Two moulded shaft ends must act as one output shaft, and this piece joins them through a gearbox. With the middle of the gearbox as datum, the ends have 5.4 mm journals centred at +8.9 and -7.1 mm, flats 3.7 mm apart beyond ±10.8 mm, and tips at ±18.5 mm, each with a 1.4 mm hole 4 mm deep. Between them, from -0.1 to 4.85 mm, a gear with a 2.1 mm bore must idle on the piece at up to 1,500 rpm in grease, and must slip on over one end. The hanging road wheel bends the shaft with 170 N mm at the outer journal and 128 N mm beside the gear, more when the car is knocked; the inner end needs only some 6 N mm to turn it. Each year takes 12,000.

The gear's bore limits the piece to 2 mm. There the bending stress is 32 × 128 / (π × 2³) = 163 MPa, which rules out plastic. I take bolt steel wire.

It is 26 mm long, so it reaches 13 mm each way, past both journals and into the flatted ends. The last 5 mm at each end are squared to 1.6 mm, so the shaft ends can't turn on it even if a press fit comes out slack. The squares lie within the 2 mm round, and the gear slips over them.

If a square took the whole 170 N mm alone, its corners, 1 mm from the axis, would see 170 × 1 / 0.507 = 335 MPa. Hardened to HRC 36, about 1,100 MPa, the steel keeps a margin for knocks. One square is formed in a die and the other trimmed, which suits wire at this volume. Nickel plating follows, and the tips are chamfered 0.3 mm to enter the sockets.

The model, in FreeCAD:

```python
"""Output core. Squared at both ends, and hardened, as it takes the overhung wheel's moment; the first compound gear idles on its round middle."""

import FreeCAD as App
import Part
from FreeCAD import Vector

LEAD_IN = 0.3  # chamfer on the tips
CORE_D, CORE_L, SQUARE, SQUARE_L = 2, 26, 1.6, 5  # the squared ends lie within the round, so a gear slips over them

core = Part.makeCylinder(CORE_D / 2, CORE_L, Vector(0, 0, -CORE_L / 2))
core = core.makeChamfer(LEAD_IN, [e for e in core.Edges if isinstance(e.Curve, Part.Circle)])

for z in (CORE_L / 2 - SQUARE_L, -CORE_L / 2):
    around = Part.makeCylinder(CORE_D, SQUARE_L, Vector(0, 0, z))
    square = Part.makeBox(SQUARE, SQUARE, SQUARE_L, Vector(-SQUARE / 2, -SQUARE / 2, z))
    core = core.cut(around.cut(square))

result = core
Part.show(result)
```
